- Job: holds the battery floor of a small racing quadcopter 13.0 mm above its power board, with electronics in between.
- Below: a 7 mm stack of plates with 3.1 or 3.2 mm holes in the board on top. An M3 x 12 screw comes up through it and stands 5 mm above the board.
- Above: a 2 mm plate with a 3.2 mm hole. An M3 x 6 screw comes down through it and reaches 4 mm below.
- Both screws are tightened to 0.35 N m.
- Room: the board is free of copper in a 7.5 mm circle round the screw. Nothing metal may reach outside it.
- Load: the battery presses with 11 N at full thrust. Take all of it on one piece.
- Outdoors, wet grass, crashes.
- 18,000 a year.

Two M3 screws meet in one small post, so it is a round bar tapped from both ends. It is turned from aluminium 6061-T6 and anodised against the wet.

The length is the 13 mm that the floor needs. The threads run 7 mm deep from each end and so join into one. The screws use 5 and 4 mm, which leaves 4 mm between their tips.

The diameter is 5 mm, which stays 1.25 mm inside the copper-free circle all round. After the 0.2 mm outer chamfer and the 0.15 mm lead-in, each end face is a ring of 4.6 by 3.3 mm, or 8.1 mm². A screw at 0.35 N m pulls about 0.35 / (0.2 × 0.003) = 580 N, so the face sees 72 MPa, well below the alloy's yield of about 240 MPa. The battery's 11 N adds little over 1 MPa.

The model, in build123d:

```python
"""Short standoff."""

from build123d import *

POST_D = 5
SHORT_POST = 13
POST_THREAD = 7  # depth of the M3 thread in each end
POST_PILOT = 10.5  # depth of the tap drill in a post longer than two threads; this one is open right through
POST_CHAMFER = 0.2
POST_LEAD_IN = 0.15
M3 = 3
M3_PITCH = 0.5
UP = (Align.CENTER, Align.CENTER, Align.MIN)
length = SHORT_POST
bore = M3

with BuildPart() as post:
    Cylinder(POST_D / 2, length, align=UP)
    chamfer(post.edges().filter_by(GeomType.CIRCLE), POST_CHAMFER)
    for end in (Plane.XY.offset(length), Plane.XY.rotated((180, 0, 0))):
        with Locations(end):
            CounterSinkHole(bore / 2, bore / 2 + POST_LEAD_IN, min(POST_THREAD, length), counter_sink_angle=90)
            if length > 2 * POST_THREAD:
                Hole((M3 - M3_PITCH) / 2, POST_PILOT)

result = post.part
```
